When a pool robot's charging socket isn't in use, this cap keeps water out of it, down to 3 m. Users turn it with wet fingers.

Heights count from the socket's stop face. Above that stands an M24 x 1.5 male barrel, threaded for 10.4 mm. It ends in a flat sealing face at 12.3 mm, 16 to 22 mm in diameter. A fixed collar surrounds it, 32.2 mm inside diameter at the foot, with its rim at 21.4 mm; the cap may stand a little above that. A soft retaining strap ends in a ring with a 20.6 mm bore, 26.4 mm outside and 1.6 mm thick. It must swivel on the cap and stay on.

The moulder has no unscrewing moulds but does have a lathe. Expect sun and chlorine. 30,000 a year.

Sealing should not depend on how hard the user turns, so the cap's mouth stops on the socket's face. Its inner floor then lies 13.9 mm up, 1.6 mm over the sealing face, and squeezes a 2 mm O-ring by a fifth. The ring, 16 mm in bore, is stretched over a 16.5 mm spigot in the floor, so it stays in the cap when the cap comes off.

ASA stands the sun. The cap is injection moulded with a plain core hole, and the M24 thread is then cut on a lathe. The skirt is 28.4 mm across at the mouth and 28.8 mm at the top, which leaves 1.9 mm or more to the collar.

On top is a 20 mm neck, 2.2 mm high, where the strap's ring swivels. A grip bar above it, 25.2 x 8 x 4 mm, is longer than the ring's bore and holds it on; the soft ring stretches over it. The middle 12 mm of the bar is cored from below against sink marks; its ends stay solid, 8 mm wide. They are 4 mm thick where they overhang the neck, but 8.5 to 9.8 mm where the neck and the inner floor lie under them, and are likely to sink or hold voids there. Sink in the floor would take from the O-ring's 0.4 mm squeeze, so measure the floor's height under both ends on the first mouldings.

CAD program (FreeCAD, mm):

```python
"""Socket cap. Screws onto the M24 x 1.5 barrel of the charging and tether socket, and stops on its flange with the O-ring squeezed by a fifth.
The ring is stretched over a spigot, and stays in the cap.
Here z counts from the underside of the robot's tracks: the socket's stop face lies at z = 252.6, and the collar's rim at 274, level with the top of the dial round it (DIAL_Z)."""

import math
import FreeCAD as App
import Part
from FreeCAD import Vector

DIAL_Z = (246.3, 274)
CAP_THREAD = 24
CAP_CORE = 22.4
CAP_DEPTH = 11.4
CAP_Z = (252.6, 266.5)
NECK_R, NECK_Z = 10, (268.8, 271)  # of the cap, on which the strap's ring swivels


def slope(degrees):
    return math.tan(math.radians(degrees))


def contour(x, y, r, z):
    """A closed wire of lines and corner arcs, reaching x and y to each side of the z axis."""
    edges = []
    corners = [(x - r, y - r, 0), (r - x, y - r, 90), (r - x, r - y, 180), (x - r, r - y, 270)]
    for cx, cy, start in corners:
        circle = Part.Circle(Vector(cx, cy, z), Vector(0, 0, 1), r)
        edges.append(Part.Arc(circle, math.radians(start), math.radians(start + 90)).toShape())
    lines = [
        Part.LineSegment(Vector(x - r, y, z), Vector(r - x, y, z)).toShape(),
        Part.LineSegment(Vector(-x, y - r, z), Vector(-x, r - y, z)).toShape(),
        Part.LineSegment(Vector(r - x, -y, z), Vector(x - r, -y, z)).toShape(),
        Part.LineSegment(Vector(x, r - y, z), Vector(x, y - r, z)).toShape(),
    ]
    return Part.Wire([edge for pair in zip(edges, lines) for edge in pair])


def prism(x, y, r, z0, z1, draft):
    """The outline, extruded from z0 to z1 and narrowing on its way."""
    inset = (z1 - z0) * slope(draft)
    return Part.makeLoft([contour(x, y, r, z0), contour(x - inset, y - inset, r - inset, z1)], True, True)


def turned(profile):
    """A profile of (r, z), revolved about z."""
    points = [Vector(x, 0, z) for x, z in profile]
    face = Part.Face(Part.makePolygon(points + points[:1]))
    return face.revolve(Vector(0, 0, 0), Vector(0, 0, 1), 360)


(mouth, floor), (low, high), r = CAP_Z, NECK_Z, CAP_THREAD / 2
cap = turned([(r, mouth), (r + 2.2, mouth), (r + 2.4, low), (NECK_R, low), (NECK_R, high), (0, high),
              (0, low), (6.5, low), (6.6, floor - 1.3), (8.25, floor - 1.3), (8.27, floor), (CAP_CORE / 2 - 0.05, floor), (CAP_CORE / 2, mouth + CAP_DEPTH), (r, mouth + CAP_DEPTH)])
cap = cap.fuse(prism(12.6, 4, 3.5, high, DIAL_Z[1] + 1, 3)).removeSplitter()
cap = cap.cut(prism(6.2, 1.8, 1.5, low, DIAL_Z[1] - 1, 2)).removeSplitter()

result = cap
Part.show(result)
```
